Track idlers on a small rover turn on ball bearings between two frame plates. A pair of these parts, one from each side, makes the standing axle round an M4 bolt.

- The plates' facing sides are 20 mm apart. At the rear idlers the bolt passes through slots 4.5 mm wide and 14.5 mm long.
- Each bearing is 6 mm in the bore and 5 mm wide, and its outer face is 1.5 mm from the plate. Its inner ring is 8.2 mm across at the face; the shield begins at 8.7 mm.
- The bolt's nut is tightened to 1.2 N m. The idler must still spin freely, with a little end play.
- The track pulls on the idler with up to 75 N.

Make 16,000 a year.

At 1.2 N m an M4 bolt clamps with about 1,200 / (0.2 x 4) = 1,500 N, far too much to send through small bearings. So each sleeve is 10 mm long, half the gap, and the two butt in the middle and carry the clamp themselves. The journal is 5.98 mm across and the bore 4.1 mm; at the chamfered end, 5.68 mm across, 12.1 mm² is left and sees 124 MPa, which half-hard C360 takes. The track's pull adds about 10 MPa in bending.

The shoulder stands 1.35 mm from the frame, 0.15 short of the bearing, so a pair leaves 0.3 mm of end play. It is 7.5 mm across and can touch only the inner ring, never the shield.

At the frame a 10 mm flange, 0.9 mm thick, bridges the slot. Free-cutting brass suits the quantity: all diameters and the bore are turned in one chucking, and the sleeve is parted off finished.

CAD program (build123d, mm):

```python
"""End sleeve. Half an idler's axle. Two butt in the middle and take the bolt's force, so the bearings are not clamped; the flange bridges the frame's slot."""

from build123d import *

UP = (Align.CENTER, Align.CENTER, Align.MIN)
SHEET = 2
TRACK_X = 89.5
LEAD_IN = 0.3
IDLER_FROM = -10
BEARING_BORE = 6
BEARING_JOURNAL = BEARING_BORE - 0.02
SLEEVE_NECK_D, SLEEVE_BORE, SLEEVE_FLANGE_D, SLEEVE_FLANGE_T, END_PLAY = 7.5, 4.1, 10, 0.9, 0.3
FRAME_X = 76
FRAME_GAP = 20
FRAME_IN = FRAME_X + SHEET - TRACK_X


def drill(places, d):
    """Holes along z through the piece that is being built."""
    with Locations(*places):
        Hole(d / 2)


SLEEVE_L, SLEEVE_SHOULDER = FRAME_GAP / 2, IDLER_FROM - FRAME_IN - END_PLAY / 2

with BuildPart() as sleeve:
    Cylinder(SLEEVE_FLANGE_D / 2, SLEEVE_FLANGE_T, align=UP)
    Cylinder(SLEEVE_NECK_D / 2, SLEEVE_SHOULDER, align=UP)
    Cylinder(BEARING_JOURNAL / 2, SLEEVE_L, align=UP)
    chamfer(sleeve.edges().sort_by(Axis.Z)[-1], LEAD_IN / 2)
    drill([(0, 0)], SLEEVE_BORE)

result = sleeve.part
```
